Needed: the output gear of a robot's axis motor, 3,000 a year.

- Teeth: module 2, 20°, 40 teeth, profile shift 0.4, 10 mm wide, with 0.1 mm of backlash taken from the tooth. The mate is in the robot.
- The gear enters the joint through an 86 mm bore.
- Shaft end: a spigot of 31.98 mm, 4 mm long, behind which the shaft widens in a cone. Its flat end has six M5 threads 9 mm from the axis, 12 mm deep. In its middle sits an M5 cap screw that must be reachable with a 4 mm hex key while the gear is on.
- Torque 9.54 N·m continuous and 28.6 peak, both ways, up to 5000 rpm, in grease.
- Our shop hobs and grinds round seats but can't grind teeth.

Without tooth grinding, a gear that is hardened after cutting keeps whatever the quench does to it. So the blank is 42CrMo4, quenched and tempered first, and the teeth are finish-hobbed last, on the ground register. I estimate 670 MPa on the flanks at peak torque, of 770 that this steel allows; that is the gear's limit.

The tips measure 2·(40 + 2 + 0.8) = 85.6 mm and pass the bore with 0.2 a side.

A recess of 32 mm, 4 deep, centres the gear on the spigot with 0.02 mm of play and leaves a 6 mm web under the screw heads. M5 x 16 screws then reach 10 mm into the threads. They must be class 12.9: the 9,500 N that each carries is 670 MPa in the thread, and an 8.8 screw yields at 640. Tightened to 9.5 N·m they hold 6·9500·0.15·0.009 = 77 N·m by friction, well over the peak, so no key is needed. The 8 mm hole in the middle lets the hex key through. The tips are chamfered by 0.6 mm at both faces.

CAD program (build123d, mm):

```python
"""Spur gear."""

import math
from build123d import *

CLEARANCE = {3: 3.4, 4: 4.5, 5: 5.5, 6: 6.6, 8: 9.0, 10: 11.0}  # ISO 273 medium
REGISTER_D = 32
MODULE, GEAR_TEETH, PRESSURE_ANGLE, SHIFT, BACKLASH = 2, 40, 20, 0.4, 0.1
GEAR_W = 10
GEAR_CHAMFER = 0.6
GEAR_HOLE = 8
GEAR_D = MODULE * (GEAR_TEETH + 2 + 2 * SHIFT)
GEAR_SCREWS, GEAR_SCREW_R = 6, 9
GEAR_RECESS = 4


def polar(radius, angle):
    return radius * math.cos(math.radians(angle)), radius * math.sin(math.radians(angle))


def half_section(corners):
    """Half of a turned shape, from corners (diameter, z) or (diameter, z, chamfer or fillet, size)."""
    with BuildSketch(Plane.XZ) as section:
        with BuildLine():
            Polyline(*[(corner[0] / 2, corner[1]) for corner in corners], close=True)
        make_face()
        for d, z, *edge in corners:
            if edge:
                edge[0](section.vertices().sort_by_distance((d / 2, z, 0))[0], edge[1])
    return section.sketch


GEAR_BLANK = [(GEAR_HOLE, GEAR_RECESS), (REGISTER_D, GEAR_RECESS, fillet, 0.5), (REGISTER_D, 0, chamfer, 0.3), (GEAR_D, 0, chamfer, GEAR_CHAMFER), (GEAR_D, GEAR_W, chamfer, GEAR_CHAMFER), (GEAR_HOLE, GEAR_W)]


def tooth_gap():
    """The gap between two involute teeth, the first of which lies along x."""
    pressure, pitch_r = math.radians(PRESSURE_ANGLE), MODULE * GEAR_TEETH / 2
    root, outside = GEAR_D / 2 - 2.25 * MODULE, GEAR_D / 2 + 0.2
    thickness = MODULE * (math.pi / 2 + 2 * SHIFT * math.tan(pressure)) - BACKLASH

    def flank(radius, side):
        roll = math.acos(pitch_r * math.cos(pressure) / radius)
        half_tooth = math.degrees(thickness / 2 / pitch_r + math.tan(pressure) - pressure - math.tan(roll) + roll)
        return polar(radius, 180 / GEAR_TEETH + side * (180 / GEAR_TEETH - half_tooth))

    with BuildSketch() as gap:
        with BuildLine():
            for side in (-1, 1):
                ThreePointArc(*[flank(radius, side) for radius in (root, (root + outside) / 2, outside)])
            Line(flank(root, -1), flank(root, 1))
            Line(flank(outside, -1), flank(outside, 1))
        make_face()
        fillet(gap.vertices().sort_by_distance((0, 0, 0))[:2], 0.3 * MODULE)
    return gap.sketch


with BuildPart() as gear:
    revolve(half_section(GEAR_BLANK), Axis.Z)
    with BuildSketch():
        with PolarLocations(0, GEAR_TEETH):
            add(tooth_gap())
    extrude(amount=GEAR_W, mode=Mode.SUBTRACT)
    with PolarLocations(GEAR_SCREW_R, GEAR_SCREWS):
        Hole(CLEARANCE[5] / 2)

result = gear.part
```
